- A floor pad partway along the foot of a wheelchair lift. It must grip the floor and protect it.
- It sits on a straight, smooth aluminium tube of 25.4 mm diameter and is pushed on from the end.
- Other pads hold the tube's axis 25.4 mm above the floor, and this one must share the load with them.
- The nearest neighbour is a clamp whose edge is 50.5 mm from the pad's centre. As lifting begins, its screw heads hang only 3 mm above the floor, and they must not touch it.
- Up to 1,700 N may rest on it.
- The tube turns through about 34 degrees as the lift rises, and the pad rolls with it.
- Wet floors, sunlight and street dirt.
- 200 a year.

Because the foot rolls, the pad is round: 50.8 mm in diameter, it keeps the tube at the same height at every angle and level with the other pads. A flat-soled pad would rock onto its edge.

EPDM stands sun and water, and a simple two-part mould makes the shape. The ring is 60 mm wide, and its two outer edges are rounded to 4 mm so that they don't catch or tear.

The bore is 2.5% smaller than the tube, 24.8 mm. The stretched rubber grips without glue, and a worn ring can be pulled off and replaced. About 13 mm of rubber lies between tube and floor.

The load sets the ring's width and hardness. On a ring 28 mm wide, 1,700 N on some 25 x 28 mm of rubber is 2.4 N/mm², which squashes EPDM of 70 Shore A by about 4 mm, and the clamp's screw heads, with 3 mm to spare, would land on the floor. So the ring is 60 mm wide and of 80 Shore A, which has a modulus of some 9 N/mm². The load then rests on some 20 x 60 mm, at 1.4 N/mm², and the ring sinks by 1.4 / 9 x 13 mm, about 2 mm. That leaves the screw heads about 1 mm above the floor. The ring's end stays 50.5 - 30 = 20.5 mm clear of the clamp. Soapy water helps this long, tight ring on and off.

The model, in build123d:

```python
"""Foot ring, EPDM of 80 Shore A. Z is the tube's axis; z = 0 lies on an end face, 30 from the pad's centre."""

import math
from build123d import *

PAD_D, PAD_W = 50.8, 60  # wide enough that 1,700 N doesn't put the clamp's screw heads on the floor
TUBE_D = 25.4
STRETCH = 0.975  # the bore of a soft piece, to the tube that it grips


def outline(corners):
    """A flat face through corners (x, y) or (x, y, radius)."""
    points, ends = [Vector(c[0], c[1]) for c in corners], []
    for k, corner in enumerate(corners):
        p, r = points[k], corner[2] if len(corner) > 2 else 0
        a, b = (points[k - 1] - p).normalized(), (points[(k + 1) % len(points)] - p).normalized()
        half = math.acos(max(-1, min(1, a.dot(b)))) / 2
        t = r / math.tan(half)
        ends.append((p + a * t, p + (a + b).normalized() * (r / math.sin(half) - r) if r else None, p + b * t))
    edges = []
    for k, (start, middle, end) in enumerate(ends):
        if middle is not None:
            edges.append(Edge.make_three_point_arc(start, middle, end))
        if (ends[(k + 1) % len(ends)][0] - end).length > 1e-6:
            edges.append(Edge.make_line(end, ends[(k + 1) % len(ends)][0]))
    face = Face(Wire(edges))
    return face if face.normal_at().Z > 0 else -face


def spin(corners, mode=Mode.ADD):
    """Revolves a half section (radius, z) about Z."""
    revolve(Plane.XZ * outline(corners), Axis.Z, mode=mode)


floor = 0

r, grip = PAD_D / 2, STRETCH * TUBE_D / 2
with BuildPart() as part:
    spin([(0 if floor else grip, 0), (r, 0, 4), (r, PAD_W, 4), (grip, PAD_W), *([(grip, floor), (0, floor)] if floor else [])])

result = part.part
```
